This plate ties the front of a benchtop robot's base together. Datum: its centre, x across, z up.

- Behind it stand two frame sides, 109 tall: M5 threads at (±311.5, ±48), 3 mm dowels at (±299, ±49).
- Two axis beds butt against it too: M5 threads at x = ±93 and ±157, z = 20.5; 3 mm dowels at x = ±101 and ±149, z = 17.5.
- An M4 belt screw passes at (±125, 24.5). Its head presses on the front face with up to 250 N.
- The front panel has M4 threads at x = ±60 and ±285, z = -45.5 and 44.5, screwed from behind. Its end caps are 636 apart inside, and its lip lies 56.5 above the datum. It needs a flat seat.
- Switch leads pass through at x = -190 to 262, z = -35 to -5.

We need 200 a year, for a dry workshop.

The plate has to be flat, square up four long pieces and let leads through. I cut it by laser from 8 mm 6061 and then drill and ream it on the mill, because dowel holes need better accuracy than a laser edge. It measures 635 x 109 mm, so it matches the sides and leaves 0.5 mm at each end between the caps. At the full 636 mm it would have no clearance, and a plate that is slightly long or off centre would hold a cap off the panel's end. The panel can shift 0.25 mm on its M4 screws, which pass through 4.5 mm holes; the other 0.25 mm is for errors in cutting and drilling.

The M5 heads sink 5.2 mm, which keeps the panel's seat flat and leaves 2.8 mm under each head. The dowel holes are 3.03 mm, a slip fit.

Two windows of 190 x 50 mm, centred at x = ±170 and z = -15, pass the leads. Their upper edge at z = 10 leaves a band 44.5 mm high for the axis beds. The belt screw's 250 N acts midway between bed screws 64 mm apart: 250 x 64 / 4 = 4,000 N·mm, or about 9 MPa in that band. A third window, 90 x 60 mm, lies in the middle.

The model, in build123d:

```python
"""Front plate, drawn lying on its rear face: the origin is the middle of that face, y is the brief's z, and the front face is at z = 8."""

from build123d import *

CLEAR = {3: 3.4, 4: 4.5, 5: 5.5, 6: 6.6, 8: 9}
COUNTERBORE = {3: 6.2, 4: 7.8, 5: 9.5}
SLIP = {3: 3.03, 5: 5.03}
BASE_W = 640
FOOT_H, FLOOR_T, SIDE_H, DECK_T, END_T = 25, 2, 109, 5, 8
FLOOR_Z = FOOT_H + FLOOR_T
SIDE_Z = FLOOR_Z + SIDE_H / 2
DECK_Z = FLOOR_Z + SIDE_H + DECK_T
SIDE_END_HOLES = [(8.5, -48), (8.5, 48)]
SIDE_END_DOWELS = [(21, -49), (21, 49)]
CAP_T = 2
PANEL_L = BASE_W - 2 * CAP_T
PANEL_HOLES = [(x, z) for x in (-285, -60, 60, 285) for z in (36, 126)]
BED_T = 6
SEAT_Z = 16
RIB_END_HOLES = [(-32, 8), (32, 8)]
RIB_END_DOWELS = [(-24, 5), (24, 5)]
BLOCK_H = 16
CARRIAGE_Z = SEAT_Z + BLOCK_H
CARRIAGE_T = 8
SLIDE_H = 12
JACK_Z = BED_T + SLIDE_H / 2
TABLE_X = 125
Y_BED_Z = DECK_Z - DECK_T - 2 - CARRIAGE_T - CARRIAGE_Z
UP = (0, 0, 1)
RIGHT = (1, 0, 0)
BACK = (0, 1, 0)
HANGING = (Align.CENTER, Align.CENTER, Align.MAX)
CUT = Mode.SUBTRACT


def at(point, way=UP, x=None):
    """A place at the point, with its z along way."""
    return Location(Plane(origin=point, z_dir=way, x_dir=x or (BACK if way[0] else RIGHT)))


def on_z(points, z):
    return [(x, y, z) for x, y in points]


def drill(points, way, d, depth):
    """Holes in the face that looks along way. A hole of a thread's major diameter is tapped through."""
    with Locations(*[at(p, way) for p in points]):
        Cylinder(d / 2, depth, align=HANGING, mode=CUT)


def counterbore(points, way, size, depth, sink=None):
    drill(points, way, CLEAR[size], depth)
    drill(points, way, COUNTERBORE[size], sink or size + 0.2)


def plate_holes(in_side, in_bed):
    """Where holes in the ends of both sides and both Y beds meet the front and rear plates."""
    return [(s * (BASE_W / 2 - x), z) for s in (-1, 1) for x, z in in_side] + [(s * TABLE_X + y, Y_BED_Z + z - SIDE_Z) for s in (-1, 1) for y, z in in_bed]


FRAME_HOLES, FRAME_DOWELS = plate_holes(SIDE_END_HOLES, RIB_END_HOLES), plate_holes(SIDE_END_DOWELS, RIB_END_DOWELS)
Y_JACKS = [(s * TABLE_X, Y_BED_Z + JACK_Z - SIDE_Z) for s in (-1, 1)]

with BuildPart() as plate:
    with BuildSketch():
        Rectangle(PANEL_L - 1, SIDE_H)  # 0.5 clear of each end cap
        with Locations((-170, -15), (170, -15)):
            RectangleRounded(190, 50, 10, mode=CUT)
        RectangleRounded(90, 60, 10, mode=CUT)
    extrude(amount=END_T)
    counterbore(on_z(FRAME_HOLES, END_T), UP, 5, END_T)
    drill(on_z(FRAME_DOWELS, END_T), UP, SLIP[3], END_T)
    drill(on_z(Y_JACKS + [(x, z - SIDE_Z) for x, z in PANEL_HOLES], END_T), UP, CLEAR[4], END_T)

result = plate.part
```
